An amber beacon stands upright beside each mast rail, about 2.5 m above the floor. Please design its support; 300 a year, the same piece left and right.

The datum is where the beacon's base plane meets the rail's vertical outer face. The rail has two M6 threads, 56 mm apart and 20 mm above that plane. The beacon's axis is 72 mm out from the rail. Its base is 84 mm in diameter, widening to 90 mm from 28 mm up, and has three M5 studs, 22 mm long, on a 56 mm circle. One stud sits straight outboard of the beacon's axis. Nuts go on from below.

The beacon weighs 0.35 kg. Use 10 g for shocks from floor joints, so 35 N. Mechanics work near it on ladders, so leave no sharp corners.

A simple angle does this: one leg on the rail, one under the beacon. It is cut from 4 mm S355 sheet and bent once, with a 6 mm inside radius.

The upright leg goes up beside the beacon, where the M6 threads are. It is 36 mm high overall, with two 6.6 mm holes 24 mm above the heel. Its screw heads stand about 10 mm off the rail, while the beacon's widest part starts at 27 mm, so they clear.

The level leg is 90 mm wide and 117 mm long. Its outer end is a half circle of 45 mm radius about the beacon's axis, which follows the base and leaves no corner there. The upright leg's two top corners stand 4 mm proud of the rail, where a hand would catch them if they were square, so they are rounded to 8 mm. All cut edges are broken by 0.5 mm in the shop; the model leaves that out. Three 5.5 mm holes take the studs. A 35 N shock at 72 mm bends the leg with about 10 MPa, so 4 mm is chosen for stiffness. The piece is symmetrical and fits either side.

CAD program (CadQuery, mm):

```python
"""Beacon bracket. X points up and Y out from the rail; the origin is at the heel, 4 mm below the brief's datum."""

import cadquery as cq

CLEAR = {3: 3.4, 4: 4.5, 5: 5.5, 6: 6.6, 8: 9, 10: 11, 12: 13.5, 16: 17.5, 20: 22}  # ISO 273


def angle_fold(t, a, b, width):
    """An angle with leg a along X and leg b along Y, its heel at the origin."""
    return (
        cq.Workplane("XY")
        .polyline([(0, 0), (a, 0), (a, t), (t, t), (t, b), (0, b)])
        .close()
        .extrude(width / 2, both=True)
        .edges("|Z and <X and <Y")
        .fillet(2.5 * t)
        .edges(cq.selectors.NearestToPointSelector((t, t, 0)))
        .fillet(1.5 * t)
    )


BEACON_T, BEACON_RISE = 4, 36
BEACON_FOOT = [(-28, 20), (28, 20)]
BEACON_REACH = 72
BEACON_PLATE_R, BEACON_STUDS_D = 45, 56


def make_beacon_bracket():
    """All its cut edges are broken by 0.5, which isn't drawn."""
    r, t = BEACON_PLATE_R, BEACON_T
    outline = (
        cq.Workplane("YZ")
        .moveTo(0, -r)
        .lineTo(BEACON_REACH, -r)
        .threePointArc((BEACON_REACH + r, 0), (BEACON_REACH, r))
        .lineTo(0, r)
        .close()
        .extrude(BEACON_RISE)
    )
    return (
        angle_fold(t, BEACON_RISE, BEACON_REACH + r, 2 * r)
        .intersect(outline)
        .edges("|Y and >X")
        .fillet(8)  # the upright leg's top corners, which stand proud of the rail
        .copyWorkplane(cq.Workplane("XZ"))
        .pushPoints([(v + t, u) for u, v in BEACON_FOOT])
        .circle(CLEAR[6] / 2)
        .cutBlind(-t)
        .copyWorkplane(cq.Workplane("YZ", origin=(0, BEACON_REACH, 0)))
        .polarArray(BEACON_STUDS_D / 2, 0, 360, 3)
        .circle(CLEAR[5] / 2)
        .cutBlind(t)
    )


result = make_beacon_bracket()
```
